Inside the welded base of a robot, a ring that carries the swing bearing has to be propped from the front wall, past a moving part of the emergency stop. Take the wall's inner face and the top of a horizontal web as zero: the top plate's underside is 195 mm up, and the ring's 28 mm wide horn ends 106 mm from the wall, between 155.5 and 195 mm up. A steel collar slides across the space between; its back is 34 mm from the wall, its top 137 mm up, and the corner between them has a 24 mm radius. The arm's overturning moment puts about 6 kN on this prop, up and down in turn. One per robot, 200 a year.

The prop must go over the collar, so it is a bracket shaped like an upside-down L. It is laser-cut from 15 mm S235 plate and welded to wall, web, top plate and ring.

The leg is 30 mm wide, which leaves 4 mm to the collar's back. The arm fills the full 39.5 mm height of the horn and stays 18.5 mm above the collar. The inner corner has a 50 mm radius: it deepens the arm where bending grows, and still clears the collar's rounded corner by about 3 mm. The weakest section is some 46 mm from the horn, where the arm is about 44 mm deep. There 6 kN gives 0.28 kNm and 58 MPa, without counting the top plate's help.

The upper corner at the wall is cut off by 8 mm, to pass the weld between wall and top plate.

CAD program (CadQuery, mm):

```python
"""Front rib. Stands on the stop's web, and reaches over its collar to the seat ring.

x runs from the wall's inner face, y up from the floor under the robot: the web's top is at y = 225.
"""

import cadquery as cq

BOX_SIZE = (650, 720)
BOX_TOP = 430
BOX_T, TOP_T = 5, 10
INSIDE_X = BOX_SIZE[0] / 2 - BOX_T
CEILING = BOX_TOP - TOP_T
SEAT_T = 35
SEAT_RIM = 4.5
SEAT_Z = BOX_TOP - TOP_T - SEAT_T
SEAT_RIB = 106
FRONT_RIB_T = 15
STOP_WEB_Z = 220
COLLAR_X = (-286, -192)


leg, foot, arch = INSIDE_X + COLLAR_X[0] - 4, STOP_WEB_Z + BOX_T, SEAT_Z - SEAT_RIM
rib = (
    cq.Workplane("XY")
    .moveTo(0, foot)
    .lineTo(leg, foot)
    .lineTo(leg, arch - 50)
    .tangentArcPoint((leg + 50, arch), relative=False)
    .lineTo(SEAT_RIB, arch)
    .lineTo(SEAT_RIB, CEILING)
    .lineTo(8, CEILING)
    .lineTo(0, CEILING - 8)
    .close()
    .extrude(FRONT_RIB_T)
)

result = rib
```
